An electrician presses this button to work a relay by finger, and can turn it to keep the relay switched. Zero is the cover's floor under the button's head, on the button's axis.

Below zero the cover has a 2.75 mm bore to 3.5 mm depth, then 2.15 mm to 4.5 mm, where it ends. Behind the axis, a keyway 1 mm wide runs up from that end to 2.95 mm depth. Turned 110° anticlockwise from it, a notch 1 mm wide and 0.3 mm deep is cut into the end face, out to 1.8 mm radius.

A spring, 4.1 mm long, 2 mm outside and 1.3 mm inside, must hang on the button. It stands on a tongue 13.5 mm down, which yields 0.32 mm and then is solid.

The stroke is 1.6 mm, with 0.25 mm of free rise. Held, the button stays 1 mm down. A finger may press with 10 N, 5 mm off the axis. Walls stand 1.75 mm behind and left of the axis; a break-off tab, 1 mm ahead and 4.75 to 6.35 mm to the right, must bar the turn.

It goes in from above and must not come out. V-0 material, please, for 1,000,000 a year.

Pressing, locking and staying in the cover can all be done by one snap-in moulding. Polyamide 6 is tough enough for the snap and slides well in the bore.

The tooth stands 0.65 mm out from the 2 mm stem. Its sloping underside leads it in; its flat top then catches at the keyway's end, or in the notch when turned. To pass the wide bore it must give about 0.3 mm, so a 0.5 mm eye through the stem lets its side bend inward.

The upper stem is 2.6 mm thick because of the off-centre push. Allowing for the eye, 10 × 5 / 1.16 = 43 MPa; at 2 mm it would be 50 / 0.45 = 111 MPa, too much for this plastic.

The lever is 6.2 mm long, which takes it behind the tab, and a cross in the hub takes a screwdriver.

A tapered pin below, 1.34 mm at its root, grips the spring's end coil. It is long enough to meet the tongue at full stroke, so the relay is then pushed over solidly.

The model, in build123d:

```python
"""Test button, upright on the axis x = y = 0, with x ahead and y to the left.

The brief's zero is at z = 39.8. BUTTON, PIVOT_X and TAB_X are places in the relay.
"""

from math import radians, sin
from build123d import *

PRESS = 0.08  # the pin's root is half of this thicker than the spring's inside
PLAY = 0.1
PIVOT_X = 4.7
SWING = 2.7  # degrees that the tongue swings about PIVOT_X before it is solid
COVER_L = 26.9
BUTTON, BUTTON_Z, LEVER_Z, HEAD_Z = (11.4, -2.4), 43.4, 42.9, 41.4  # its axis; the tops of hub and lever, and their underside
HUB_D, LEVER_L, LEVER_W = 3.2, 6.2, 2.4
TAB_T = 1.05
TAB_X = (COVER_L / 2 - TAB_T, COVER_L / 2)
LEVER_X = TAB_X[0] - PLAY - LEVER_W / 2 - BUTTON[0]
STEM_D = 2
SLEEVE_Z = 35.3
STEM_Z, STEM_EYE_W, STEM_EYE_Z = 30.4, 0.5, (30.9, 41)
JOURNAL_D, JOURNAL_Z, JOURNAL_TAPER = 2.6, 38.6, 0.6  # the stem's thick upper part bears a push on the lever
TOOTH = 0.65
TOOTH_W = 0.9
NOTCH = 0.3
PUSH, LOCKED = 1.6, 1  # the whole stroke, and what the notch holds of it
TOOTH_Z = SLEEVE_Z + NOTCH + LOCKED
TONGUE_Z = 26.3
BUFFER_D, BUFFER_WIRE = 2, 0.35
PIN_Z = TONGUE_Z + PUSH - (BUTTON[0] - PIVOT_X) * sin(radians(SWING))  # the pin in that spring meets the tongue at full stroke


def profile(corners):
    """A face from corners (u, v, radius)."""
    with BuildSketch() as sketch:
        Polygon(*[corner[:2] for corner in corners], align=None)
        for u, v, radius in corners:
            if radius:
                fillet(sketch.vertices().sort_by_distance((u, v, 0))[0], radius)
    return sketch.sketch


def patch(u, v, radius=0):
    """A rectangle between two limits each way."""
    (u0, u1), (v0, v1) = sorted(u), sorted(v)
    return profile([(u0, v0, radius), (u1, v0, radius), (u1, v1, radius), (u0, v1, radius)])


def span(width, middle=0):
    return middle - width / 2, middle + width / 2


top, pin_d = Plane.XY.offset(BUTTON_Z), BUFFER_D - 2 * BUFFER_WIRE + PRESS / 2
with BuildPart() as button:
    with BuildSketch(top):  # hub
        Circle(HUB_D / 2)
    extrude(amount=HEAD_Z - BUTTON_Z)
    with BuildSketch(Plane.XY.offset(LEVER_Z)):  # lever
        add(patch(span(LEVER_W, LEVER_X), (-LEVER_L, 0), 0.6))
    extrude(amount=HEAD_Z - LEVER_Z)
    with BuildSketch(top):
        Circle(STEM_D / 2)
    extrude(amount=STEM_Z - BUTTON_Z)
    with BuildSketch(top):
        Circle(JOURNAL_D / 2)
    extrude(amount=JOURNAL_Z - BUTTON_Z)
    with Locations((0, 0, JOURNAL_Z - JOURNAL_TAPER / 2)):
        Cone(STEM_D / 2, JOURNAL_D / 2, JOURNAL_TAPER)
    with Locations((0, 0, (STEM_Z + PIN_Z) / 2)):  # the spring's end coil grips the root of this pin
        Cone(pin_d / 2 - 0.2, pin_d / 2, STEM_Z - PIN_Z)
    with BuildSketch(top):  # screwdriver cross
        Rectangle(2.2, 0.7)
        Rectangle(0.7, 2.2)
    with BuildSketch(Plane.XY.offset(LEVER_Z)):  # finger recess
        add(patch(span(LEVER_W / 2, LEVER_X), (0.6 - LEVER_L, -HUB_D / 2 - 0.5), 0.2))
    extrude(amount=-0.5, mode=Mode.SUBTRACT)
    with BuildSketch(Plane.XZ):  # tooth: keeps the button in and, in the sleeve's notch, keeps it down
        root, tip = 0.3 - STEM_D / 2, -STEM_D / 2 - TOOTH
        Polygon((root, TOOTH_Z - 2.4), (tip, TOOTH_Z - 0.5), (tip, TOOTH_Z), (root, TOOTH_Z), align=None)
    extrude(amount=TOOTH_W / 2, both=True)
    with BuildSketch(Plane.XZ):  # the eye lets the tooth give on its way in
        with Locations((0, sum(STEM_EYE_Z) / 2)):
            SlotOverall(STEM_EYE_Z[1] - STEM_EYE_Z[0], STEM_EYE_W, rotation=90)
    extrude(amount=STEM_D, both=True, mode=Mode.SUBTRACT)

result = button.part
```
